A bottle gripper turns through 180° on two short shafts, one on each side, and this is that shaft; 800 are needed a year. Measured from the outer face of the gripper's cheek, it sits inward in a 9 mm reamed bore through 6.5 mm of 304 steel, and outward it runs in a 10 mm bush that lies between 0.6 and 15.6 mm, with free space to 20 mm. The shaft must be 10 h8 there, and nothing may stand out of the cheek's inner face, where a nozzle passes. It carries up to 110 N across its axis, in rinse water of 5 to 60 °C, and must never work loose.

The bush fixes the journal at 10 h8, and I turn it to 9.99 mm. It is 16.5 mm long, so the whole bush is filled. The seat is 9.03 mm, 0.03 mm tight in the cheek, and the step between the two diameters sets the depth when it is pressed in.

The seat is only 5.5 mm long. That leaves a 1 mm recess inside the 6.5 mm cheek, where a weld locks the shaft without reaching the nozzle's space.

With 110 N at mid-journal, the seat sees 110 × 8.25 / 72 mm³ = 13 MPa, so strength doesn't decide the material. I take 316 because it resists crevice corrosion better than 304 and welds to the cheek. Seat and journal are turned in one chucking, which keeps them concentric. Both ends have 0.3 mm lead-in chamfers.

The part in CadQuery (millimetres):

```python
"""Trunnion. From the cheek's outer face."""

import cadquery as cq

PRESS = 0.03
LEAD = 0.3  # lead-in chamfers
TRUNNION_D, TRUNNION_L = 10, 16.5  # h8, running in the 10 mm bushes of the host's bracket
HINGE_BORE, HINGE_SEAT_L = 9, 5.5  # pressed in up to the shoulder, and welded in the recess that is left inside the cheek

seat, journal = HINGE_BORE + PRESS, TRUNNION_D - 0.01

result = (
    cq.Workplane("XY")
    .circle(journal / 2)
    .extrude(TRUNNION_L)
    .faces(">Z")
    .edges()
    .chamfer(LEAD)
    .union(
        cq.Workplane("XY")
        .circle(seat / 2)
        .extrude(-HINGE_SEAT_L)
        .faces("<Z")
        .edges()
        .chamfer(LEAD)
    )
)
```
